A vibrating screw feeder stands on a tray, forward of and above the left end of a beam, seen from the front. Design the arm that holds the tray.

Zero is the beam's top, at the middle of its depth; forward and up are positive.
- Foot: the beam's end is a block 20 mm wide, reaching 102 mm forward, with M6 threads at 13 and 41, 7.5 mm in from its outer face.
- Tray: its top lies at height 111. In line with those threads, three M5 screws come up through it at 337.5, 387.5 and 437.5 forward. The tray reaches 455 forward.
- A brace bolts to the arm's inner side with two M5 screws, 399 forward at heights 127 and 161.
- Two M5 clips hold leads on the inner side, near 92 forward, 61 up, and 191 forward, 127 up.

Tray and feeder weigh 5 kg. They stick out sideways and twist the arm with 10 N m. Six hundred a year.

Strength is no issue here; twist is. The feeder sits well to one side, so the arm's thickness decides how far it sags. With 15 mm thickness and a 67 mm deep forward part, 10 N m twists about 350 mm of arm by 0.12°, roughly 0.5 mm at the feeder. At 10 mm thickness it would sag about three times as far.

The arm is milled from aluminium 6061-T6 and anodised. One flat piece gives foot, curve and tray seat without a joint that vibration could loosen.

The outline rises from the foot in two arcs that stay about 54 to 68 mm apart. The foot runs from 4 to 102 mm forward, so it bears right up to the block's front edge, where the load tips it. A 23 mm high toe takes the counterbored M6 screws.

The level underside at height 111 lies on the tray. The brace's screw heads sink into the outer side.

CAD program (CadQuery, mm):

```python
"""Feeder arm, which sweeps forward and up from the beam's left end. Forward is -y and the inner side +x; x = 0 is the middle of the arm's thickness, y = 0 the middle of the beam's depth, and z = 0 the beam's top, under the foot."""

import cadquery as cq

THREADS = {5: dict(pitch=0.8, clear=5.5, bore=10, sink=5.4), 6: dict(pitch=1, clear=6.6, bore=11, sink=6.5)}
BEAM_Z, BEAM_H, BEAM_D = 545, 100, 220
BEAM_TOP = BEAM_Z + BEAM_H / 2
X_COVER_T = 8
ARM_T, ARM_TOE, ARM_TOE_H, ARM_NECK, ARM_HEEL, ARM_H, ARM_REACH, ARM_NOSE_R = 15, 4, 23, 52, BEAM_D / 2 - X_COVER_T, 178, 452, 40
ARM_BACK, ARM_BELLY = ((108, 128), (225, ARM_H)), ((152, 78), (250, 111))
ARM_SCREW_YS = (13, 41)
ARM_LEAD = [cq.Vector(y, z) for y, z in ((-75, 14), (-130, 95), (-260, 136))]
CLIP_SCREW_X = 12.5
ARM_CLIP_SCREWS = [
    (a + b) * 0.5 + (b - a).cross(cq.Vector(0, 0, 1)).normalized() * CLIP_SCREW_X
    for a, b in zip(ARM_LEAD, ARM_LEAD[1:])
]
TRAY_Z = 706
TRAY_Y = -387.5
TRAY_SCREW_YS = (-50, 0, 50)
GUSSET_Y = -399
GUSSET_SCREW_ZS = (16, 50)


def tapped(body, plane, points, m, depth):
    pitch = THREADS[m]["pitch"]
    return (
        body.copyWorkplane(cq.Workplane(plane))
        .pushPoints(points)
        .cboreHole(m - pitch, m, depth, depth + 2 * pitch)
    )


def counterbored(body, plane, points, m, depth):
    thread = THREADS[m]
    return (
        body.copyWorkplane(cq.Workplane(plane))
        .pushPoints(points)
        .cboreHole(thread["clear"], thread["bore"], thread["sink"], depth)
    )


under = TRAY_Z - BEAM_TOP

# Planes on the arm's faces, each with its normal out of the arm
foot = cq.Plane((0, 0, ARM_TOE_H), (1, 0, 0), (0, 0, 1))
outer = cq.Plane((-ARM_T / 2, 0, 0), (0, -1, 0), (-1, 0, 0))
inner = cq.Plane((ARM_T / 2, 0, 0), (0, 1, 0), (1, 0, 0))
tray = cq.Plane((0, 0, under), (1, 0, 0), (0, 0, -1))

arm = (
    cq.Workplane(outer)
    .moveTo(ARM_HEEL, 0)
    .lineTo(ARM_TOE, 0)
    .lineTo(ARM_TOE, ARM_TOE_H)
    .lineTo(ARM_NECK, ARM_TOE_H)
    .threePointArc(*ARM_BACK)
    .lineTo(ARM_REACH, ARM_H)
    .lineTo(ARM_REACH, under)
    .lineTo(*ARM_BELLY[1])
    .threePointArc(ARM_BELLY[0], (ARM_HEEL, 0))
    .close()
    .extrude(-ARM_T)
)
arm = arm.edges("|X").edges(cq.selectors.NearestToPointSelector((0, -ARM_REACH, ARM_H))).fillet(ARM_NOSE_R)
arm = arm.edges("|X").edges(cq.selectors.NearestToPointSelector((0, -ARM_NECK, ARM_TOE_H))).fillet(5.5)

arm = counterbored(arm, foot, [(0, -y) for y in ARM_SCREW_YS], 6, ARM_TOE_H)
arm = counterbored(arm, outer, [(-GUSSET_Y, under + z) for z in GUSSET_SCREW_ZS], 5, ARM_T)
arm = tapped(arm, tray, [(0, -(TRAY_Y + y)) for y in TRAY_SCREW_YS], 5, 12)
arm = tapped(arm, inner, ARM_CLIP_SCREWS, 5, 10)

result = arm
```
